Two of these, one 55 mm above the other, carry an animatronic head on its turning hub. Measured forward from the turn axis, the hub's flat face is at 15 mm and the rear face of the skull's upright post, 20 mm wide, at 210 mm. The head weighs about 205 N, acting near the post, and a visitor's sideways tug at the snout can put 77 N m on the pair. The head turns 20° to each side. Fixed 16 mm pins, 55 mm from the axis and 42.5° either side of straight ahead, must stay clear in that range but stop the arm within 10° beyond it. Sixty a year.

The pins decide the width. An arm 20 mm wide touches a pin when its centreline is asin(18/55) = 19° away, so at a turn of about 23°: clear of the 20° travel, and 3° past it. A 30 mm arm would touch at about 18° and block normal movement.

So each arm is 20 × 20 × 2 mm square tube in S235, sawn square to 195 mm, the distance between hub and post. Sideways, each takes half of the visitor's tug: 38.5 N m / 725 mm³, with the corners rounded, = 53 MPa. The head's weight loads them less, because the pair works as a frame 55 mm deep.

The tube is as wide as the post, so the faces line up for welding. Flat ends need no mitres.

The model, in CadQuery:

```python
"""Skull arm, drawn along z: from the post's rear face at z = 0 back to the hub's flat face."""

import cadquery as cq

TUBE, SKULL_TUBE, WALL = 30, 20, 2
LIFT_Y = -380
TURN_Y = LIFT_Y - 250
SKULL_Y = -850
size = SKULL_TUBE
wall = WALL
length = TURN_Y - TUBE / 2 - SKULL_Y - SKULL_TUBE / 2

bore = (
    cq.Workplane("XY")
    .rect(size - 2 * wall, size - 2 * wall)
    .extrude(length)
    .edges("|Z")
    .fillet(0.5 * wall)
)
piece = (
    cq.Workplane("XY")
    .rect(size, size)
    .extrude(length)
    .edges("|Z")
    .fillet(1.5 * wall)
    .cut(bore)
)

result = piece
```
